The front of a sheet-steel control cabinet needs a rim that closes the box round its door. The box is 382 mm wide and 504 mm high outside, with walls of 1.2 mm steel that end in one plane behind the rim. The door is 360 x 484 mm, centred, and swings out on pins with its outer face flush with the rim; it needs an even gap so that it doesn't rub. The cabinet is painted and stands in a dry lab. Ten a year.

I cut the rim as one closed frame from 1.2 mm DC01 sheet, the same as the walls, so that it welds to their edges without burning through. Four separate strips would have to be squared up in the weld jig, and the door gap would show every error. Flanges folded from the walls would need notched and welded corners.

The outside is the box's own 382 x 504 mm. The window is 364 x 488 mm, which leaves 2 mm round the door on all sides. That is enough for paint and hinge play, and still looks even. The border is then 9 mm wide at the sides and 8 mm at top and bottom. It is too narrow to stay flat alone, but the walls behind hold it once it is welded. The window's corners have a 1 mm radius. The laser does it all in one cut, with no bending.

The part in CadQuery (millimetres):

```python
"""Cabinet face."""

import cadquery as cq

CABINET_W = 382
CABINET_H = 504
SHEET = 1.2
DOOR_W = 360
DOOR_H = 484
DOOR_GAP = 2

opening = (
    cq.Workplane("XZ")
    .rect(DOOR_W + 2 * DOOR_GAP, DOOR_H + 2 * DOOR_GAP)
    .extrude(-SHEET)
    .edges("|Y")
    .fillet(1)
)

face = cq.Workplane("XZ").rect(CABINET_W, CABINET_H).extrude(-SHEET).cut(opening)

result = face
```
